Two half shells enclose a dispenser's valve block; the front one carries the spout arm. Design the rear half. Heights are from the bottle's rim, radii from the vertical axis.

- Front half: 27 mm radius, 2.5 to 50 mm high, meeting on the plane through the axis. Its edges have recesses 1.6 mm deep, at 25 to 26 mm radius and 10 to 45.5 mm height. The seam is permanent.
- Block: 18.5 mm radius, with a groove of 17 mm radius from 5.8 to 8 mm. At the rear it has a blind hole, 7 mm in diameter and 4 mm deep, at 34.5 mm.
- Vent plug: 8 mm shank at 24 mm height, head outside.
- Collar below: 24.7 mm radius up to 5.5 mm; it must turn freely.
- Cylinder guard above: 33 mm in diameter.
- Turning the spout puts 0.5 N m between shells and block.
- Steam at 121 °C; 20,000 a year.

The shell has to hang on the block, turn with it and leave the collar free. An inward rib does the first job. It enters the groove to 17.15 mm radius and is 1.7 mm thick at the seam, thickening with draft to about 2.1 mm in the 2.2 mm groove.

A hollow peg keys the shell to the blind hole. It enters 3.5 mm, with 0.2 to 0.3 mm of play on the diameter. At 18.5 mm radius, 0.5 N m is 27 N if the peg takes it alone. Its wall is 1.05 to 1.35 mm, so the outside hardly sinks there. The rib is up to 2.2 mm thick where it meets the 2 mm wall, and will leave a shallow sink line round the outside.

PP is injection moulded straight back from the seam. The flat faces lean 0.6° for that pull, and the peg and the 8.3 mm vent hole lie along it. Walls are 2 mm. Tongues 1 mm thick and 1.5 mm long locate the front half while the seam is welded. The top opening, 33.5 mm, clears the guard.

The part in CadQuery (millimetres):

```python
"""Rear shell, drawn on +x. Its z = 0 is the shell's lower end, 2.5 mm above the bottle's rim.

RIM_Z and SHELL_Z are heights above the bottle's foot; VENT_H, KEY_H and GROOVE_H are above its rim.
"""

import math
import cadquery as cq

DRAFT = 0.6
SLOPE = math.tan(math.radians(DRAFT))
WALL = 2
PLAY = 0.3  # moulded running fits, on the diameter
RIM_Z = 240
BLOCK_R = 18.5
GROOVE_R, GROOVE_H, GROOVE_W = 17, 5.8, 2.2
VENT_H = 24
VENT_D = 8
VENT_CORE = 7
KEY_H, KEY_DEPTH = 34.5, 4
SHELL_R, SHELL_Z, SHELL_H, SEAM, LAP = 27, 242.5, 47.5, 0.3, 1.5
BELL_D = 33


def drafted_disc(radius, low, high, corner):
    """Half a cylinder on +x, whose flat faces lean in from the seam; corner rounds its upper edge."""
    lean = SHELL_R * SLOPE
    half = SHELL_R + 1
    return (
        cq.Workplane("XZ", origin=(0, half, 0))
        .polyline([(0, low), (SHELL_R, low + lean), (SHELL_R, high - lean), (0, high)])
        .close()
        .extrude(2 * half)
        .intersect(cq.Workplane("XY").cylinder(3 * SHELL_H, radius))
        .faces(">Z")
        .edges("not %LINE")
        .fillet(corner)
    )


def half_shell():
    """Its rib lies in the block's groove and keeps the collar on."""
    rib = RIM_Z + GROOVE_H - SHELL_Z + 0.25
    return (
        drafted_disc(SHELL_R, 0, SHELL_H, 2.5)
        .faces("<X")
        .edges()
        .chamfer(SEAM)
        .cut(drafted_disc(SHELL_R - WALL, -1, rib, 0.4))
        .cut(drafted_disc(SHELL_R - WALL, rib + GROOVE_W - 0.5, SHELL_H - WALL, 0.8))
        .cut(cq.Workplane("XY").circle(GROOVE_R + PLAY / 2).extrude(SHELL_H / 2))
        .cut(
            cq.Workplane("XY", origin=(0, 0, SHELL_H / 2))
            .circle((BELL_D + 0.5) / 2)
            .extrude(SHELL_H / 2)
        )
    )


def laps(extra, way):
    """The tongues that locate the welded seam."""
    x, y = way * (LAP + extra) / 2, SHELL_R - 0.75 * WALL
    return (
        cq.Workplane("XY", origin=(0, 0, SHELL_H / 2 + 1.5))
        .pushPoints([(x, -y), (x, y)])
        .box(LAP + extra, WALL / 2 + extra, SHELL_H - 12 + extra)
    )


vent = (
    cq.Workplane("YZ", origin=(SHELL_R - 2 * WALL, 0, RIM_Z + VENT_H - SHELL_Z))
    .circle((VENT_D + PLAY) / 2)
    .extrude(2 * WALL)
)

# This hollow peg keys the shells to the block
r, tip = VENT_CORE / 2 - 0.1, BLOCK_R - KEY_DEPTH + 0.5
peg = (
    cq.Workplane("XY", origin=(0, 0, RIM_Z + KEY_H - SHELL_Z))
    .polyline([(tip, r - 1.1), (tip, r - 0.05), (SHELL_R - 1, r + 0.1), (SHELL_R - 1, r - 1.25)])
    .close()
    .revolve(360, (0, 0, 0), (1, 0, 0))
)

result = half_shell().union(laps(0, -1)).cut(vent).union(peg)
```
